Between the two planetary stages of a robot's joint drive, something must collect the torque of three planet pins and hand it to the next stage's sun, 8.2 N m at the peak and at up to 680 rpm. The pins are hardened, 3 mm in diameter and 5 long, stand on a 23.4 mm circle at 120° and take 234 N each, with their planets overhung on the rear side; the sun has 16 teeth of module 0.6 at 25° and ends flush with this part's rear face. Planets run 0.1 mm behind that face and the next stage's planets start 2.5 mm ahead of it, all inside a ring gear 36 mm across its tooth tips, in shared grease; the yearly need is 420.

A separate hub for the sun has no room, so the sun's own teeth serve as a spline in a broached hole. With 2.3 mm of thickness, 0.2 remains to the planets ahead. The spline's flanks see about 8.2 N m / 4.8 mm / (16 × 1.02 × 2.3 mm²) = 46 MPa, which quenched and tempered 42CrMo4 bears without hardening afterwards, so the hole keeps its shape. A little play in the spline is filled with retaining compound.

The disc is turned to 30 mm, which leaves 1.8 mm outside the pin holes. These are 2.97 mm, for a press fit, and are reamed in one set-up with the broach's pilot, so that the three planets share evenly.

Between the pins, three holes of 6 mm take out weight and let grease pass from stage to stage.

CAD program (FreeCAD, mm):

```python
"""Carrier disc."""

import math
import FreeCAD as App
import Part
from FreeCAD import Vector

MODULE, PRESSURE_ANGLE, SUN_TEETH, PLANET_TEETH = 0.6, 25, 16, 23  # both stages have these teeth, and run in one ring gear
BACKLASH = 0.025
ORBIT = MODULE * (SUN_TEETH + PLANET_TEETH) / 2
PLANET_ANGLES = (0, 120, 240)
FAST_W = 3
DISC_D = 30
DISC_T = 2.3
DISC_HOLE_CIRCLE, DISC_HOLE_D = 20.4, 6  # between the pins: they lighten the disc, and pass grease from stage to stage
BUSH = (3, 4.5, FAST_W)
FAST_PIN_D = BUSH[0]


def polar(r, angle):
    return Vector(r * math.cos(math.radians(angle)), r * math.sin(math.radians(angle)), 0)


def circle_of(d, angles, turn=0):
    return [polar(d / 2, a + turn) for a in angles]


def slab(face, z0, z1):
    return face.translated(Vector(0, 0, z0)).extrude(Vector(0, 0, z1 - z0))


def posts(points, d, z0, z1):
    return [Part.makeCylinder(d / 2, z1 - z0, p + Vector(0, 0, z0)) for p in points]


PIN_HOLES = circle_of(2 * ORBIT, PLANET_ANGLES)


def gear_flank(teeth, inner, outer, play):
    """Three (radius, half angle) of an involute tooth, from radius inner to outer."""
    pitch, pressure = MODULE * teeth / 2, math.radians(PRESSURE_ANGLE)
    base = pitch * math.cos(pressure)
    involute = lambda a: math.tan(a) - a
    half = (MODULE * math.pi / 2 - play) / (2 * pitch) + involute(pressure)
    return [(r, math.degrees(half - involute(math.acos(min(base / r, 1))))) for r in (inner, pitch, outer)]


def gear_outline(teeth, ring=False, play=BACKLASH, addendum=1):
    """A tooth lies on +x. For a ring: the hole, with a gap on +x."""
    pitch = MODULE * teeth / 2
    below, above = (addendum, 1.25) if ring else (1.25, addendum)
    flank = gear_flank(teeth, pitch - below * MODULE, pitch + above * MODULE, -play if ring else play)
    step = 360 / teeth
    edges = []
    for k in range(teeth):
        rising = [polar(r, k * step - a) for r, a in flank]
        falling = [polar(r, k * step + a) for r, a in flank[::-1]]
        next_root = polar(flank[0][0], (k + 1) % teeth * step - flank[0][1])
        edges += [
            Part.Arc(*rising).toShape(),
            Part.LineSegment(rising[-1], falling[0]).toShape(),
            Part.Arc(*falling).toShape(),
            Part.LineSegment(falling[-1], next_root).toShape(),
        ]
    return Part.Face(Part.Wire(edges))


FAST_PIN_HOLE = FAST_PIN_D - 0.03


def spline_outline():
    """The slow sun's teeth are its spline; the play is for the retaining compound."""
    return gear_outline(SUN_TEETH, ring=True, play=0.05, addendum=0.7)


DISC_WINDOWS = circle_of(DISC_HOLE_CIRCLE, PLANET_ANGLES, 60)

piece = Part.makeCylinder(DISC_D / 2, DISC_T)
piece = piece.cut(slab(spline_outline(), 0, DISC_T))
piece = piece.cut(posts(PIN_HOLES, FAST_PIN_HOLE, 0, DISC_T))
piece = piece.cut(posts(DISC_WINDOWS, DISC_HOLE_D, 0, DISC_T))

result = piece
Part.show(result)
```
